Two wheels of a toy robot turn on separate plastic axles, one from each side, and each axle needs a second bearing inboard of its leg plate. Design one piece that gives both. Measure along the common axis from the robot's middle.

The leg plates' inner faces are at ±30, each with a 7 mm hole recessed 9 mm across and 1.5 deep. Each axle has a 6.8 mm journal that reaches in to 18. From there to 8 it is split into two springy legs, 5.9 across, with barbs 6.8 across whose backs stand at 9.7. The barbs must snap through and then turn freely at 80 rpm, so that the axle can't be pulled out by accident.

Each wheel loads its inner bearing with up to about 4 N. The piece should also hold the plates 60 mm apart. A child assembles it, either end first. We make 20,000 a year.

Both ends are alike, so it can't go in the wrong way round. The tube is 12 mm across with shoulders at ±30 that set the plates' distance, and 8.85 mm spigots, 1.4 mm long, that centre it in their recesses.

Each bore is 7 mm at 18, round the end of the journal, and opens outward by 0.5° a side. The slide that forms it needs that draft, and this way the tightest point is also the furthest from the plate.

Further in, the bore narrows to a neck of 6.1 mm. The 5.9 mm legs pass it, and the barbs spring out behind it by 0.35 mm a side. They do so in a window 7.8 mm wide and 19.6 mm long, cut right through the middle. The window also lets the mould's halves form the catching edges, which no slide from the ends could reach.

The legs, not the journal, carry the inner load. The journal has 0.1 mm of play a side in plate and bore, so a loaded axle tilts, and its legs touch the neck's inner edge at 9.8 while the journal is still about 0.07 mm clear of the bore. The plate bears at 34.2, so 4 N at 18 become 4 × 16.2 / 24.4 = 2.7 N at 9.8. In its softer direction an acetal leg (2700 MPa, 1.8 mm⁴, 8.2 mm long) gives 2.7 × 8.2³ / (3 × 2700 × 1.8) = 0.1 mm under that, well below the 0.35 mm it gives on snapping in. So the legs can bear it, but they rub on an edge, and that is where wear will show first.

Nylon bears a slow, lightly loaded plastic axle without trouble.

CAD program (build123d, mm):

```python
"""Axle tube."""

from functools import cache
from math import radians, tan
from build123d import *

DRAFT = 0.5
HOLE_D = 7
RECESS_H = 1.5
LEAD_IN, MOUTH_BREAK = 0.3, 0.2
SHANK_D = 6.8
RIVET_PLAY, TIP_SHORT = 0.02, 0.2
AXLE_JOURNAL_X = 18
AXLE_FLOAT = 0.1
AXLE_LEG_L = 10
SPIGOT_D, SPIGOT_H = 8.85, 1.4  # whatever centres itself in the recess of a kit hole
TUBE_D, TUBE_NECK_D, TUBE_WINDOW_W = 12, 6.1, 7.8
BODY_W = 60


def lean(depth):
    """What the draft takes off a wall over this depth."""
    return depth * tan(radians(DRAFT))


AXLE_TIP_X = AXLE_JOURNAL_X - AXLE_LEG_L
BARB_L = RECESS_H - TIP_SHORT - RIVET_PLAY + LEAD_IN + (HOLE_D - SHANK_D) / 2
TUBE_WINDOW_L = 2 * (AXLE_TIP_X + BARB_L + AXLE_FLOAT)


def outline(points):
    with BuildSketch() as sketch:
        with BuildLine():
            Polyline(*points, close=True)
        make_face()
    return sketch.sketch


def span(x0, x1, y0, y1):
    """A rectangle by its edges."""
    with BuildSketch() as sketch:
        with Locations(((x0 + x1) / 2, (y0 + y1) / 2)):
            Rectangle(abs(x1 - x0), abs(y1 - y0))
    return sketch.sketch


def turned(profile):
    """A body of revolution about z, from (radius, z) corners."""
    with BuildPart() as body:
        revolve(Plane.XZ * outline(profile), Axis.Z)
    return body.part


def axle_window():
    """The room in the middle of the axle tube, where the barbs of both axles spread."""
    with BuildPart() as window:
        extrude(Plane.XZ * span(-TUBE_WINDOW_W / 2, TUBE_WINDOW_W / 2, -TUBE_WINDOW_L / 2, TUBE_WINDOW_L / 2), TUBE_D, both=True, taper=-DRAFT)
    return window.part


@cache
def make_axle_tube():
    """The inner bearing of both axles, along z. It stands in the recesses of the leg plates, and with the axles keeps the plates from splaying"""
    end, shoulder, neck, bore = BODY_W / 2 + SPIGOT_H, BODY_W / 2, AXLE_JOURNAL_X - LEAD_IN, lambda z: HOLE_D / 2 + lean(z - AXLE_JOURNAL_X)
    half = [(TUBE_D / 2, shoulder), (SPIGOT_D / 2, shoulder), (SPIGOT_D / 2, end - MOUTH_BREAK), (SPIGOT_D / 2 - MOUTH_BREAK, end), (bore(end) + MOUTH_BREAK, end), (bore(end), end - MOUTH_BREAK),
            (bore(neck), neck), (TUBE_NECK_D / 2 + lean(neck - TUBE_WINDOW_L / 2), neck - 1), (TUBE_NECK_D / 2, TUBE_WINDOW_L / 2 - 1)]
    with BuildPart() as part:
        add(turned(half + [(r, -z) for r, z in half[::-1]]))
        add(axle_window(), mode=Mode.SUBTRACT)
    return part.part


result = make_axle_tube()
```
